- Joins the steel tube of a short hitch tower to the spigot it swivels on.
- Datum: the collar's underside, on the swivel axis.
- Below: a 34 mm spigot whose shoulder bears on the underside. Its M20 × 1.5 stud rises 25 mm; the first 7.5 mm are a plain 17.7 mm neck. It is tightened to 250 Nm and must never work loose.
- A rubber seal ring, 42 mm outside, sits round the spigot against the underside.
- Above: a tube of 50 mm outside and 42 inside, starting 13 mm above the datum, to be welded on.
- Loads: 3 kN down, and 1.2 kN sideways 185 mm above the datum, in either direction, many times a day.
- Rain and road salt.
- 1,500 a year.

The sideways load puts 1,200 × 0.172 = 206 Nm on the weld, and it reverses, so I want a weld through the tube's wall and not a fillet on its outside. The collar is turned from S355 with a bevel from 48 mm down to 43 mm diameter, ending in a 1 mm land that the tube stands on. A full-wall joint then sees about 33 MPa.

Above the land a 41.6 mm plug reaches 13 mm into the tube. It centres the tube for welding and lengthens the thread to 26 mm, enough for the whole stud.

Thread locker alone is no answer to a joint that reverses daily, so an M5 set screw goes in from the side, 4.5 mm up. There it meets the stud's plain neck and spoils no thread. Its hole is tapped after welding, and the part is plated with the tower.

The part in CadQuery (millimetres):

```python
"""Tower collar. The tube stands on its root land, over a bevel, so that the butt weld goes through the tube's wall."""

import cadquery as cq

COLLAR_D = 48
COLLAR_H = 13
COLLAR_EDGE = 1
COLLAR_SCREW_Z = 4.5
STUD_D = 20
PLUG_L = 26
TUBE_D, TUBE_WALL = 50, 4
BEVEL_H = 4
ROOT_D = 43
ROOT_H = 1


def turned(profile):
    """A round piece from its (radius, z) corners."""
    return cq.Workplane("XZ").polyline(profile).close().revolve(360, (0, 0, 0), (0, 1, 0))


PLUG_D, BEVEL_Z = TUBE_D - 2 * TUBE_WALL - 0.4, COLLAR_H - ROOT_H - BEVEL_H

r, root, plug = COLLAR_D / 2, ROOT_D / 2, PLUG_D / 2
collar = turned([(STUD_D / 2, 0), (r - COLLAR_EDGE, 0), (r, COLLAR_EDGE), (r, BEVEL_Z), (root, COLLAR_H - ROOT_H), (root, COLLAR_H), (plug, COLLAR_H),
                 (plug, PLUG_L - 1), (plug - 1, PLUG_L), (STUD_D / 2, PLUG_L)])
collar = collar.cut(cq.Workplane("XZ").center(0, COLLAR_SCREW_Z).circle(2.5).extrude(-COLLAR_D))

result = collar
```
